Design the rail that holds a washable foam mat on the front of a vent box outdoors. One goes along the box's top edge and one along its bottom edge; someone slides the mat out sideways once a year.

Take the box's front face and top face as datums. The box is 520 wide and 160 high. The mat is 521 × 160 × 5 and lies on the front face. Air passes windows that begin 19.5 below the top face and end as far above the bottom. On top, a foam seal lies from 13 to 23 behind the front face, and a rain hood's roof is 2 above the box. In the box's floor, two 3 mm drain holes lie 250 to either side of the middle, 8 behind the front face, and must stay open. The only load is the mat's own push. We need 2000 a year.

A plain angle does it: one leg lies on the box, and the other hangs in front of the mat as a lip.

The lip's inner face stands 5 mm in front of the box, the mat's own thickness. It reaches 17 mm down from the box's top face, which leaves 2.5 mm to the windows, so it blocks no air. The flat leg ends 12 mm behind the front face, 1 mm short of the foam seal. It is spot welded there.

Sheet of 1 mm is enough for a soft mat, and leaves 1 mm under the hood's roof. The length is 484 mm: its ends stop 242 mm from the middle, while the drain holes begin at 248.5. The same rail, turned over, therefore serves the bottom edge without covering a drain.

It is laser cut from galvanised sheet, folded once, and coated with the box.

CAD program (FreeCAD, mm):

```python
"""Filter rail. An angle, spot welded above and below the box; the mat slides in behind its lip.
Drawn as the upper one: y = 0 is the lip's inner face, 5 in front of the box's front face, and y points away from the box; z = 0 is the box's top face"""

import math
import FreeCAD as App
import Part
from FreeCAD import Vector

FILTER_RAIL_L, FILTER_RAIL_T, FILTER_RAIL_LEG = 484, 1, 17


def folded_angle(leg, t, x):
    """Section of folded sheet: an angle in the YZ plane at x, bent to an inside radius of t."""
    def p(y, z):
        return Vector(x, y, z)

    inner = -t + t * math.cos(math.radians(45))
    outer = -t + 2 * t * math.cos(math.radians(45))
    edges = [
        Part.LineSegment(p(-leg, 0), p(-t, 0)).toShape(),
        Part.Arc(p(-t, 0), p(inner, inner), p(0, -t)).toShape(),
        Part.LineSegment(p(0, -t), p(0, -leg)).toShape(),
        Part.LineSegment(p(0, -leg), p(t, -leg)).toShape(),
        Part.LineSegment(p(t, -leg), p(t, -t)).toShape(),
        Part.Arc(p(t, -t), p(outer, outer), p(-t, t)).toShape(),
        Part.LineSegment(p(-t, t), p(-leg, t)).toShape(),
        Part.LineSegment(p(-leg, t), p(-leg, 0)).toShape(),
    ]
    return Part.Face(Part.Wire(edges))


section = folded_angle(FILTER_RAIL_LEG, FILTER_RAIL_T, -FILTER_RAIL_L / 2)
rail = section.extrude(Vector(FILTER_RAIL_L, 0, 0))

result = rail
Part.show(result)
```
